On top of a hydraulic ram in a fork truck's mast sits a cross-piece with two chain sheaves, one at each side. Datum is where the ram's axis meets the sheaves' axis.

- Ram: 45 mm rod, entering from below, to be held against lifting off.
- Sheaves: chain planes 85 mm to each side. Each runs on a 6307 bearing (35 x 80 x 21) whose inner side is 72 mm from the datum. A circlip holds it from outside.
- On top, 38 mm above the datum, sits a guide slider, fixed by two M8 screws 25 mm to each side along the sheaves' axis.
- Load: 13.8 kN down at each chain plane. If one chain goes slack, the other takes 27.6 kN.
- 60 a year.

Everything but the ram and slider lies on one axis, so I turn it from C45 bar, from both ends, and finish it on the mill.

The slack-chain case sizes it. Where the 44 mm neck leaves the body, 48 mm from the centre, the stress is 27.6 kN x 37 mm / 8,363 mm³ = 122 MPa. At the root of the 35 mm bearing seat it is 27.6 x 13 / 4,209 = 85 MPa. The neck also forms the shoulder for the bearing's inner ring.

The body is 82 mm in diameter, which leaves room for a socket 45.1 wide and 40 deep. The rod pushes on the socket's floor, so one M8 set screw from the side only has to keep it in.

A flat milled 3 mm into the top seats the slider, with two blind M8 threads.

The model, in CadQuery:

```python
"""Crosshead."""

import cadquery as cq

PITCH = {3: 0.5, 4: 0.7, 5: 0.8, 6: 1, 8: 1.25, 10: 1.5, 12: 1.75, 16: 2, 22: 1.5}
LEAD_IN, SLIP = 1, 0.1  # a pilot or spigot is smaller than its hole by SLIP
SIDES = (-1, 1)  # toward either sheave, along z
ROD_D = 45
SHEAVE_X = 85
CROSSHEAD_D, CROSSHEAD_X, CROSSHEAD_SOCKET, CROSSHEAD_TOP, CROSSHEAD_SCREW = 82, 42, 40, 38, 25
BEARINGS = {"6307": (35, 80, 21), "6205": (25, 52, 15), "6001": (12, 28, 8)}
SEAT_GRIP = 0.01
SHAFT_CLIPS = {35: (33, 1.5, 3.9, 5.6, 5, 5, 2.5)}  # DIN 471: groove, thickness, width, lug, lug width, gap, plier hole
RING_W = 32
RING_LIP = 3
SHOULDER_D, STUB_END = 44, 5


def clip_seat(bearing, z):
    """The outline of a shaft's end from its shoulder at z: bearing seat, circlip groove, lead-in."""
    d, _, width = BEARINGS[bearing]
    r, (groove, t, *_) = (d + SEAT_GRIP) / 2, SHAFT_CLIPS[d]
    end = z + width + STUB_END
    return [(r, z), (r, z + width), (groove / 2, z + width), (groove / 2, z + width + t + 0.1), (r, z + width + t + 0.1), (r, end - LEAD_IN), (r - LEAD_IN, end), (0, end)]


SHEAVE_SEAT = SHEAVE_X - RING_W / 2 + RING_LIP

r = CROSSHEAD_D / 2
half = [(r, CROSSHEAD_X), (SHOULDER_D / 2, CROSSHEAD_X + 6), (SHOULDER_D / 2, SHEAVE_SEAT), *clip_seat("6307", SHEAVE_SEAT)]

# the ram's rod enters from +x
socket = cq.Workplane("YZ", origin=(r - CROSSHEAD_SOCKET, 0, 0)).circle((ROD_D + SLIP) / 2).extrude(CROSSHEAD_SOCKET)
cross_hole = cq.Workplane("XZ").center(r - CROSSHEAD_SOCKET / 2 - 5, 0).circle(8 / 2).extrude(r)

# the slider's seat
seat = cq.Workplane("XY").box(r - CROSSHEAD_TOP, 2 * r, 2 * SHEAVE_SEAT).translate((-(r + CROSSHEAD_TOP) / 2, 0, 0))

# Tapped holes, drilled three pitches deeper
screws = cq.Workplane("YZ", origin=(-CROSSHEAD_TOP, 0, 0)).pushPoints([(0, s * CROSSHEAD_SCREW) for s in SIDES])
threads = screws.circle(8 / 2).extrude(17)
drills = (
    cq.Workplane("YZ", origin=(-CROSSHEAD_TOP, 0, 0))
    .pushPoints([(0, s * CROSSHEAD_SCREW) for s in SIDES])
    .circle((8 - PITCH[8]) / 2)
    .extrude(17 + 3 * PITCH[8])
)

head = (
    cq.Workplane("XZ")
    .polyline([(u, -z) for u, z in half[::-1]] + half)
    .close()
    .revolve(360, (0, 0, 0), (0, 1, 0))
    .cut(socket)
    .cut(cross_hole)
    .cut(seat)
    .cut(threads)
    .cut(drills)
)

result = head
```
